Two taper roller bearings sit on the end of a fixed axle in a robot's linkage. This part keeps their inner rings on.

- Axle: 30 mm journal, ending 0.5 mm short of the outermost inner ring's face, with an M8 thread in its end.
- Bearing 32006 X: what touches the inner ring may be 35 mm across at most, or the cage rubs.
- A cap closes the pivot. Under it, the room is 48 mm across and 8.5 mm high, measured from the ring's face. Nothing fixed may touch the cap, which turns.
- The screw clamps with about 16 kN.
- Greased room, 300 a year.

The cap leaves 8.5 mm for washer and screw head together, and a standing M8 head alone takes 8 mm. The screw is therefore countersunk into the washer. At 7 mm thick the washer holds the whole head and stays 1.5 mm clear of the turning cap.

Its diameter is 35 mm, the widest that the cage allows, because the ring is gripped only outside the 30 mm journal. Allowing for the ring's chamfer, the contact runs from 31 to 35 mm, about 207 mm², and 16 kN gives 77 MPa. C45 carries that without hardening.

The part is turned from bar, with a 9 mm hole, and zinc-plated. Its flat underside bridges the 0.5 mm gap over the axle's end, so all of the clamping goes into the rings.

CAD program (CadQuery, mm):

```python
"""Rocker washer."""

import cadquery as cq

LEAD = 0.5  # lead-in chamfer
CLEARANCE = {3: 3.4, 4: 4.5, 5: 5.5, 6: 6.6, 8: 9, 10: 11, 12: 13.5, 16: 18}
SHOULDER = 35  # 32006 X
THICK = 7
PIN_SCREW = 8

result = (
    cq.Workplane("XY")
    .circle(SHOULDER / 2)
    .extrude(THICK)
    .faces(">Z")
    .edges()
    .chamfer(LEAD)
    .faces(">Z")
    .workplane(origin=(0, 0, THICK))
    .cskHole(CLEARANCE[PIN_SCREW], 2 * 1.12 * PIN_SCREW, 90)
)
```
